Your part sits on a cart's axle between an insulated wheel and its bearing, and turns with them at 29 rpm.

Zero is the face of the insulating plate beside the wheel: phenolic laminate, 150 mm outside, 80.7 mm bore, 5 mm thick. The wheel's hub behind it is live at 36 V. The bearing's inner ring, 80 mm bore and about 99 mm outside, must be held at exactly 30 mm. The axle is 80.02 mm.

A rubber lip seal for a 100 mm shaft, 12 mm wide, stands from 15 to 27 mm in a fixed housing. The housing's back starts at 12 mm, with an opening of 104 mm. At two of the four places the axle may shift 3 mm either way against the housing.

End screws clamp the whole stack with 75 kN, and the laminate must not creep under it. Metal dust is about. 480 pieces a year.

Three neighbours shape this ring: soft laminate, a seal and a bearing.

Against the laminate it has a flange of 140 mm, 8 mm thick. That spreads 75 kN over some 9,700 mm², or 8 MPa; a plain 100 mm sleeve would press with about 30. The plate still stands out 5 mm all round, which lengthens the path for dust between live hub and earthed steel. The flange ends 4 mm short of the fixed housing, so 1 mm is left when the axle has shifted fully.

From there a 100 mm neck runs to 30 mm and carries the seal. At 29 rpm the lip sees only 0.15 m/s, but metal dust caught under it would score soft steel, and the fine spiral that turning leaves would carry grease out or dust in, depending on which way the cart runs. So the C45 neck is induction-hardened to at least 55 HRC and plunge-ground to Ra 0.2 to 0.8 µm, from 12 mm up to the chamfer. A 2 mm chamfer at the bearing end leads the lip on.

The 80.1 mm bore slides on the axle. The part is turned from tube, hardened and ground on its neck, with both faces square to the bore, and blackened.

The part in FreeCAD (millimetres):

```python
"""Wheel spacer."""

import FreeCAD as App
import Part
from FreeCAD import Vector

WHEEL_AT = 690
HUB_L = 90
JOURNAL_D = 80
LAND_D = 100
PLAY = 0.1
LEAD_IN = 1
PLATE_T = 5
RING_D = 140
SPACER_FLANGE = 8
BEARING_AT = 815
SPACER_AT = WHEEL_AT + HUB_L + PLATE_T


def rims(shape, *circles):
    """The circular edges with these (diameter, z)."""
    return [e for e in shape.Edges if isinstance(e.Curve, Part.Circle) and any(abs(2 * e.Curve.Radius - d) < 0.005 and abs(e.Curve.Center.z - z) < 0.005 for d, z in circles)]


length, bore = BEARING_AT - SPACER_AT, JOURNAL_D + PLAY
spacer = Part.makeCylinder(RING_D / 2, SPACER_FLANGE)
spacer = spacer.fuse(Part.makeCylinder(LAND_D / 2, length))
spacer = spacer.cut(Part.makeCylinder(bore / 2, length + 2, Vector(0, 0, -1))).removeSplitter()
spacer = spacer.makeChamfer(LEAD_IN, rims(spacer, (bore, 0), (bore, length), (RING_D, 0), (RING_D, SPACER_FLANGE)))
spacer = spacer.makeChamfer(2, rims(spacer, (LAND_D, length)))

result = spacer
Part.show(result)
```
